- Two of these close the cable outlet of a motor's terminal box together. 12,000 a year.
- Datum: centre of the outlet.
- Seat: 37 × 22.5 mm at its mouth with corners of 5 mm, 6 mm deep, narrowing by 5° on every side. Flat plates cover the mouth afterwards.
- Cables: 12.2 mm thick at x -7.5, 8.8 mm at x 10, both at mid-height. Their plugs are already on and are larger than the cables.
- Until the cables come, plugs of 12 and 9 mm shut the same holes. Their heads need 1.5 mm behind the plates.
- Dust and water jets (IP65), about 100 °C; opened and closed by hand on site.

The plugs won't pass a closed hole, so the seal is split through both cable centres and laid round the cables. The two halves are alike; one is simply turned over.

A split can leak, so the halves must press on each other. Each is 12 mm high, and together they stand 1.5 mm above the 22.5 mm seat, which closes the split as they are pushed in. The seat's taper adds to that.

The holes are 11.2 and 7.8 mm, 1 mm under their cables, and the blanking plugs are larger than them too. At 4 mm thick the seal leaves 2 mm of the seat's depth free, but only until it is squeezed. Silicone keeps its volume, so in the seat it thickens to about 4.8 mm and leaves 1.2 mm. The plugs' heads need 1.5 mm and so press about 0.3 mm into it; it has room to give way beside them, as the seat is then 83 % full.

Silicone stays soft at 100 °C and gives way to fingers. The outline is the same through the thickness, so I cut it from sheet with a steel-rule die and need no mould.

The model, in CadQuery:

```python
"""Cable seal. One of two like halves that are laid round the cables. With them in, its tapered seat squeezes it 22 to 28 % across and is 79 % full."""

import cadquery as cq

POWER_X = -7.5
FEEDBACK_X = 10
CABLE_SEAL_W = 37
CABLE_SEAL_H = 22.5
CABLE_SEAL_T = 4
CABLE_SEAL_CORNER = 5
CABLE_SEAL_FIT = 1.5  # the two halves stand this much higher than their seat, which presses their split shut
POWER_SEAL_D, FEEDBACK_SEAL_D = 11.2, 7.8

cables = (
    cq.Workplane("XY")
    .moveTo(POWER_X, 0)
    .circle(POWER_SEAL_D / 2)
    .moveTo(FEEDBACK_X, 0)
    .circle(FEEDBACK_SEAL_D / 2)
    .extrude(CABLE_SEAL_T)
)

seal = (
    cq.Workplane("XY")
    .box(CABLE_SEAL_W, (CABLE_SEAL_H + CABLE_SEAL_FIT) / 2, CABLE_SEAL_T, centered=(True, False, False))
    .edges("|Z and >Y")
    .fillet(CABLE_SEAL_CORNER)
    .cut(cables)
)

result = seal
```
